This seal keeps water out of a camera housing where a clear cover closes onto a metal base.
- The base has a milled groove, 1.5 mm wide and 0.75 mm deep, in a flat rim. The cover lands on that rim metal to plastic.
- Groove centreline, from the middle of the rim: long sides on 64.35 mm arcs that cross y = ±18.06 mm, passing 13 degrees either side into 30.35 mm arcs; straight ends at x = ±26.85 mm; corners of 1.95 mm radius.
- Six M1.6 screws through the cover's plastic ears into the metal base close the joint, so the closing force must stay low.
- It must hold against 1 m of water for half an hour, at -10 to +50 C, after years in the closed state.
- The cover comes off for service and the seal should go back in.
- Need: 20,000 a year.

The groove fixes the path, so the choice is the section and the rubber. A round cord touches on two narrow lines and needs little force to close, which suits small screws that bear on plastic ears.

At 1.0 mm diameter it stands 0.25 mm proud of the 0.75 mm groove, a squeeze of 25 percent. Its section is 0.785 mm² in a groove of 1.125 mm², about 70 percent full, so the rubber has room to spread sideways before the cover lands on the rim.

Silicone stays soft at -10 C and takes little set when held squeezed. I mould the cord as a closed ring in its final outline. A cut and glued cord would put a joint in the sealing line, and a plain round ring would pull out of the 1.95 mm corners during assembly. The mould parts at the cord's widest line, so the flash stays off the top and bottom, where it seals.

The part in FreeCAD (millimetres):

```python
"""Dome gasket. A round silicone cord, drawn free: the dome, which is the clear cover, squeezes it by a quarter.
z = 0 is the cord's middle, 0.25 under the base's rim when the free cord lies in its groove."""

import math
import FreeCAD as App
import Part
from FreeCAD import Vector

AXIS_H = 19.7  # height over the base's rim of the axis that the dome's top is turned about
DRAFT_LONG = 1
CROWN_R = 17.4
CROWN_ARC = 64
FLANK_ARC = 30
KNEE = 13  # degrees at which the two arcs meet
DOME_END = 26.5
DOME_EDGE = 1.6
FLANGE_T = 2
GASKET_OUT, GASKET_D = 0.35, 1.0


def sin(degrees):
    return math.sin(math.radians(degrees))


def cos(degrees):
    return math.cos(math.radians(degrees))


def tan(degrees):
    return math.tan(math.radians(degrees))


FOOT_R = CROWN_R + (AXIS_H - FLANGE_T) * tan(DRAFT_LONG)


def plan(out):
    """The outline of the dome's foot, set off by out."""
    x, y = (CROWN_ARC - FLANK_ARC) * sin(KNEE), FOOT_R - CROWN_ARC + (CROWN_ARC - FLANK_ARC) * cos(KNEE)
    end = DOME_END + out
    edge_r = max(DOME_EDGE + out, 1)

    # The corner's arc touches the flank's arc from inside, and the straight end
    corner_x = end - edge_r
    reach = FLANK_ARC + out - edge_r
    corner_y = y + math.sqrt(reach**2 - (corner_x - x) ** 2)
    touch = math.degrees(math.asin((corner_x - x) / reach))

    # Centre, radius, first and last angle, clockwise from the left end
    arcs = [
        (-corner_x, corner_y, edge_r, 180, 90 + touch),
        (-x, y, FLANK_ARC + out, 90 + touch, 90 + KNEE),
        (0, FOOT_R - CROWN_ARC, CROWN_ARC + out, 90 + KNEE, 90 - KNEE),
        (x, y, FLANK_ARC + out, 90 - KNEE, 90 - touch),
        (corner_x, corner_y, edge_r, 90 - touch, 0),
    ]
    edges = []
    for side in (1, -1):
        for cx, cy, radius, first, last in arcs:
            points = [
                Vector(side * (cx + radius * cos(a)), side * (cy + radius * sin(a)), 0)
                for a in (first, (first + last) / 2, last)
            ]
            edges.append(Part.Arc(*points).toShape())
        edges.append(
            Part.LineSegment(
                Vector(side * end, side * corner_y, 0), Vector(side * end, -side * corner_y, 0)
            ).toShape()
        )
    return Part.Wire(edges), Vector(-end, corner_y, 0)


path, start = plan(GASKET_OUT)
section = Part.Wire([Part.makeCircle(GASKET_D / 2, start, Vector(0, 1, 0))])
gasket = path.makePipeShell([section], True, False)

result = gasket
Part.show(result)
```
